- Holds a small pneumatic gripper on the end of a robot arm.
- Datum: the arm's flat face, and the cylinder's rear face, which stands square to it. The cylinder points away from the arm.
- Arm: M4 threads at 9.5 and 23.5 mm behind the cylinder's rear face, ±19 mm from the centre line, and at 16.5 mm, ±10 mm.
- Cylinder: axis 15 mm above the arm's face. Two M4 threads lie 9.5 mm above the arm's face, ±11 mm from the centre line.
- A hexagonal flange, 15.9 mm across its rounded corners and 1.5 mm high, stands on the cylinder's rear face, on its axis. It must centre the cylinder. An air fitting screws into it from behind and must stay within reach of a socket.
- Load: 0.5 N m of bending from gripper and sprue as the arm accelerates.
- Room: 60 mm wide, 30 mm high.
- 1,500 a year, at low cost.

Two flat faces at right angles are what an extruded angle already has. I saw 50 mm lengths of 6061-T6, 3 mm thick, then drill and mill them. No die is needed for 1,500 a year.

The foot is 30 mm long, which leaves 4.25 mm of metal behind the last holes. All screw holes are 4.5 mm, the medium clearance for M4. The foot's holes are chamfered underneath, so that no burr lifts the bracket off the arm.

The upright is 25 mm high. Its 16 mm window fits round the flange's 15.9 mm corners and centres the cylinder, so the screws only clamp. The same window lets a socket through to the air fitting, and leaves 2 mm of metal above it.

The upright is weakest level with the screws, where 50 − 11.6 − 9 = 29 mm of width remains. There 0.5 N m gives 500 / (29 × 3² / 6) = 11 MPa, so 3 mm is ample.

CAD program (OpenSCAD, mm):

```openscad
// Bracket.

$fn = 96;

BRACKET_W = 50;
BRACKET_FOOT = 30;
BRACKET_H = 25;
BRACKET_T = 3;
BRACKET_ROOT_R = 1;
M4_CLEAR = 4.5;
MOUNT_ROWS = [[9.5, 19], [16.5, 10], [23.5, 19]];  // x and half pitch; clearance holes for M4, ISO 273 medium
PORT_WINDOW_D = 16;  // centres the bracket on the end cap's flange
AXIS_Z = 15;
BOLT_Y = 11;  // bracket screws, from the cylinder's axis
BOLT_Z = -5.5;
THREAD_MOUTH = 0.2;
MOUNT_HOLES = [for (side = [1, -1], row = MOUNT_ROWS) [row[0], side * row[1]]];
BOLTS = [for (side = [1, -1]) [side * BOLT_Y, BOLT_Z]];

eps = 0.01;

module angle() {
    offset(r = -BRACKET_ROOT_R) offset(delta = BRACKET_ROOT_R) {
        square([BRACKET_FOOT, BRACKET_T]);
        square([BRACKET_T, BRACKET_H]);
    }
}

module mount_hole() {
    translate([0, 0, -eps])
        cylinder(d = M4_CLEAR, h = BRACKET_T + 2 * eps);
    translate([0, 0, -eps])
        cylinder(r1 = M4_CLEAR / 2 + THREAD_MOUTH + eps,
                 r2 = M4_CLEAR / 2 - eps,
                 h = THREAD_MOUTH + 2 * eps);
}

module port_openings() {
    translate([0, AXIS_Z]) {
        circle(d = PORT_WINDOW_D);
        for (p = BOLTS)
            translate(p) circle(d = M4_CLEAR);
    }
}

module bracket() {
    difference() {
        rotate([90, 0, 0])
            linear_extrude(height = BRACKET_W, center = true)
                angle();

        for (p = MOUNT_HOLES)
            translate(p) mount_hole();

        rotate([90, 0, 90])
            translate([0, 0, -eps])
                linear_extrude(height = BRACKET_T + 2 * eps)
                    port_openings();
    }
}

bracket();
```
